It closes the open outer side of a mower's drive wheel, so that grass doesn't pack into the spokes, and it gives the wheel its look. Datum: the tyre's outer face, z outward, all in mm.
- The rim's inside is 92.4 in radius at z 0.
- The tyre's face reaches a radius of 109.
- The axle ends at z −5.5 with an M4 thread in its middle; a cap screw with a head 7 across and 4 high is used.
- The wheel nut reaches 9.3 in radius up to z −9.6, and 7.5 up to z −6.6.
- A coloured ring, 3 wide on a mean radius of 104.5, is glued on at z 2.6. Its back has small gate marks along its inner edge.
- The mower's width limit lies at z 37.
- Sun, mud, and scrapes along walls.
- 20,000 a year.

A cover in full sun that shows its surface is best moulded in ASA, mostly 2.5 mm thick.

A single screw holds it. Its boss stands on the axle's end, so tightening presses on steel and doesn't bend the dish. The head sits in a well, 2 mm below the top of a small cone. The underside rises round the boss to clear the nut.

A lip enters the rim with about 0.5 mm of play and guides the cover on; the screw, with 0.2 mm of play round it in its hole, centres it. From its crest, 10.8 mm outside the tyre, the face dishes inward to the screw, so walls scrape the crest and not the screw head. Eight swept vanes stiffen the dish. They start at a radius of 13.5 mm, inside the wall. From 12 mm, their inner ends would come through the underside by up to 1.7 mm and widen toward the free end, an undercut of up to 0.7 mm that would catch on the mould's core.

The ring's seat lies at z 2.5, which leaves 0.1 mm for glue. A channel 1.8 mm wide and 0.6 mm deep along its inner edge clears the gate marks, so the ring lies flat. Four small notches mark the edge.

The model, in build123d:

```python
"""Wheel cover. The tyre's outer face lies on z = 0."""

import math
from build123d import *

TYRE_Y = 187
TYRE_W = 56
TYRE_R = 109
RIM_R = 96
RING_R, RING_W, RING_Y, VANES = 104.5, 3, 245.6, 8
RING_GLUE, RING_RELIEF = 0.1, (1.8, 0.6)  # glue line under the ring; width and depth of the channel that clears the ring's gates
COVER_CREST, COVER_NOTCHES, COVER_NOTCH_D = (90, 253.8), 4, 3.2
LIP_FILLET = 1
AXLE_END_Y = 237.5


def lean(depth, degrees=1.0):
    return abs(depth) * math.tan(math.radians(degrees))


def peg(d, z0, z1, draft=0.0, at=(0, 0)):
    """A boss or hole of diameter d at z0 that narrows toward z1; a negative draft widens it."""
    plane = Plane((at[0], at[1], z0), x_dir=(1, 0, 0), z_dir=(0, 0, z1 - z0))
    if draft:
        return Solid.make_cone(d / 2, d / 2 - lean(z1 - z0, draft), abs(z1 - z0), plane)
    return Solid.make_cylinder(d / 2, abs(z1 - z0), plane)


def polar(radius, count, start=0.0, x=0.0):
    turns = [math.radians(start + 360 * k / count) for k in range(count)]
    return [(x + radius * math.cos(t), radius * math.sin(t)) for t in turns]


def corner(sketch, at):
    return sketch.vertices().sort_by_distance((*at, 0))[0]


def cover_dish():
    """Rim, middle and eye of the dish, as (radius, z) from the tyre's outer face."""
    return [(COVER_CREST[0] - 2.5, COVER_CREST[1] - 1.6 - TYRE_Y - TYRE_W), (55, 0), (17, -5.5)]


base = TYRE_Y + TYRE_W
seat, crest, end, dish = RING_Y - RING_GLUE - base, COVER_CREST[1] - base, AXLE_END_Y - base, cover_dish()
under, lip = [(r, z - 2.5) for r, z in dish[::-1]], [(RIM_R - 6.4, crest - 3.6), (RIM_R - 3.9, crest - 4.4)]
inner, outer, (relief_w, relief_depth) = RING_R - RING_W / 2 - RING_GLUE, RING_R + RING_W / 2 + RING_GLUE, RING_RELIEF
with BuildPart() as vane:  # its inner end lies inside the wall, clear of the underside
    for radius, turn, width, height, z in ((13.5, 0, 3, 4.4, -6.8), (34, 3, 9, 4.2, -4.8), (58, 8, 9, 3.4, -0.8), (82, 14, 1.6, 1.2, 6.2)):
        with BuildSketch(Plane.YZ.offset(radius)):
            with Locations((lean(radius, turn), z)):
                Polygon((-0.25 * width, 0), (0.75 * width, 0), (0.3, height), (-0.3, height), align=None)
    loft()
with BuildPart() as cover:
    with BuildSketch(Plane.XZ) as cut:
        with BuildLine():
            Polyline(dish[2], (8, 3), (4.6, 3), (4.4, end + 2.5), (2.2, end + 2.5), (2.2, end), (6.2, end), (6.6, -0.5), (8, -0.5), (14.5, under[0][1]), under[0])
            ThreePointArc(*under)
            Polyline(under[2], lip[0], (RIM_R - 6.1, -4), (RIM_R - 4.2, -4), lip[1], (RING_R - 3.5, 0.2), (TYRE_R - 0.5, 0.2),
                     (TYRE_R - 0.55, seat + 0.6), (outer, seat + 0.8), (outer, seat), (inner + relief_w, seat), (inner + relief_w, seat - relief_depth), (inner, seat - relief_depth),
                     (inner, seat + 1.4), (COVER_CREST[0], crest), dish[0])
            ThreePointArc(*dish)
        make_face()
        fillet([corner(cut, p) for p in lip], LIP_FILLET)  # the root of the lip that enters the rim
    revolve(axis=Axis.Z)
    add([Rot(Z=360 * k / VANES) * vane.part for k in range(VANES)])
    add([peg(COVER_NOTCH_D, 0, seat + 1, -2, p) for p in polar(TYRE_R - 0.5, COVER_NOTCHES, 20)], mode=Mode.SUBTRACT)

result = cover.part
```
